A beam clamp is tightened by a cross bar that has to turn clear of the clamp's jaws. This piece links the bar to the screw. Distances are from the clamp's centre line, along the screw.

1. Screw: a 16 mm thread that ends at 137 mm, then a 12.85 mm drive end, 32 mm long, with a 6 mm cross hole 16 mm from the thread's end for a spring pin.
2. Bar: 10 mm, sliding freely across the screw's axis, with end nuts 18.5 mm over their corners.
3. The open jaws reach 250 mm. Nothing may go beyond 320 mm.
4. A jaw's nut, with an 18 mm countersunk mouth, runs up against this piece's inner end as the opening stop.
5. Torque 23 N m from the bar.
6. Outdoors. 3,000 a year.

The bar's end nuts must pass the jaws, so the bar's axis has to lie beyond 250 + 9.3 mm. I put it at 263 mm, 126 mm from the inner end. With 12 mm more beyond that axis, the sleeve is 138 mm long and ends at 275 mm.

Thick S355 tube suits it: 24 mm outside, 13 mm bore, turned, cross drilled and zinc plated. The bore slides over the 12.85 mm drive end and runs right through, so the plating bath drains. The 24 mm outside gives a flat ring that seats beyond the nut's 18 mm mouth.

The pin's hole is countersunk to 8 mm on one side, where the pin is driven in. In plain turning, 23 N m through the spring pin puts at most 1.8 kN on each wall, or 67 MPa where the countersink leaves 4.5 mm of steel. The opening stop loads it harder, because there the nut pushes the sleeve outward and only the pin holds it. With the thread's 2 mm pitch and friction of 0.1, the thrust is 23,000 / (0.32 + 0.85 + 1.0) = 10.6 kN, where the terms in mm are for the pitch, the thread's friction and the ring's. Together with the torque left for the pin, that puts 5.4 kN on each wall, or 200 MPa, still under the 355 MPa at which S355 yields. The bar's hole is 10.5 mm and parallel to it. All the end edges are chamfered.

The model, in OpenSCAD:

```openscad
// Handle sleeve.

$fn = 96;

EDGE = 0.5;
SLEEVE_D = 24;
SLEEVE_BORE = 13;
SLEEVE_L = 138;
SLEEVE_CHAMFER = 1;
CROSS_PIN_AT = 16; // from the sleeve's inner end
CROSS_PIN_MOUTH = 8;
BAR_AT = SLEEVE_L - 12;
BAR_HOLE = 10.5;
CROSS_PIN_D = 6;

eps = 0.01;

// Bored tube with chamfered rims
module tube() {
    r = SLEEVE_D / 2;
    bore_r = SLEEVE_BORE / 2;

    rotate_extrude()
        polygon([
            [bore_r + EDGE, 0],
            [r - SLEEVE_CHAMFER, 0],
            [r, SLEEVE_CHAMFER],
            [r, SLEEVE_L - SLEEVE_CHAMFER],
            [r - SLEEVE_CHAMFER, SLEEVE_L],
            [bore_r + EDGE, SLEEVE_L],
            [bore_r, SLEEVE_L - EDGE],
            [bore_r, EDGE]
        ]);
}

// Hole along X through both walls
module cross_hole(d, at) {
    translate([0, 0, at])
        rotate([0, 90, 0])
            cylinder(d = d, h = SLEEVE_D + 2, center = true);
}

// 90 degree countersink on the -X side
module cross_pin_mouth() {
    mouth_r = CROSS_PIN_MOUTH / 2;

    translate([-SLEEVE_D / 2 - eps, 0, CROSS_PIN_AT])
        rotate([0, 90, 0])
            cylinder(r1 = mouth_r + eps, r2 = 0, h = mouth_r + eps);
}

module sleeve() {
    difference() {
        tube();
        cross_hole(CROSS_PIN_D, CROSS_PIN_AT);
        cross_pin_mouth();
        cross_hole(BAR_HOLE, BAR_AT);
    }
}

sleeve();
```
